- Guides loaded pallets along the rear side of a roller conveyor.
- Heights count from the roller tops. The pallet's bottom board reaches from 0 to 18 mm. A cover plate lies with its underside at 15 mm; the part hangs beneath it.
- The guiding face stands 560 mm from the lane's middle, flush with the cover's front edge. Rollers run on underneath for another 28 mm.
- A conveyor module is 1846 mm long, and the next one follows after 4 mm. Modules may stand a few millimetres out of line.
- A pallet weighs up to 1150 kg and can press sideways with 3.4 kN.
- A truck may set a pallet down on the cover by mistake.
- 100 a year.

Flat steel of 20 x 12 mm does this without any machining of the face. Welded under the cover, it fills the height from 3 to 15 mm above the rollers, so it meets the bottom board over its full 12 mm.

The 3 mm underneath is deliberate. The rollers turn freely in normal running. If a pallet lands on the cover, the plate gives by 3 mm and the bar then rests on the rollers, which stop it from bending further.

The bar is 1846 mm long at the back, like its module. Both ends are sawn at 30 degrees to the guiding face, so that the face falls back by 20 mm over 35 mm. A pallet that crosses a joint between two modules slides in even if they are slightly out of line. The bar is symmetrical and fits either way up, with its short side toward the pallets. S235 welds well to the cover and wears slowly against wood.

The part in OpenSCAD (millimetres):

```openscad
// Guide bar. It guides the pallet's bottom board, and props the cover on the rollers if a pallet is set down on it.
//
// Its origin lies at the module's middle, in the cover's underside (15 above the rollers) and 655 from the lane's middle; y points away from the lane.

$fn = 96;

module_length = 1850;
web_rear = 655;
pallet_lane = 1120;
guide_bar = [20, 12];
guide_lead = 30;  // the guides leave a pallet 10 on each side; their ends lead in at 30 degrees

end = module_length / 2 - 2;
face = pallet_lane / 2 - web_rear;
lead = guide_bar[0] / tan(guide_lead);

// The bar's plan: its guiding face, then its back.
module guide_plan() {
    polygon([
        [-(end - lead), face],
        [end - lead, face],
        [end, face + guide_bar[0]],
        [-end, face + guide_bar[0]]
    ]);
}

translate([0, 0, -guide_bar[1]])
    linear_extrude(height = guide_bar[1])
        guide_plan();
```
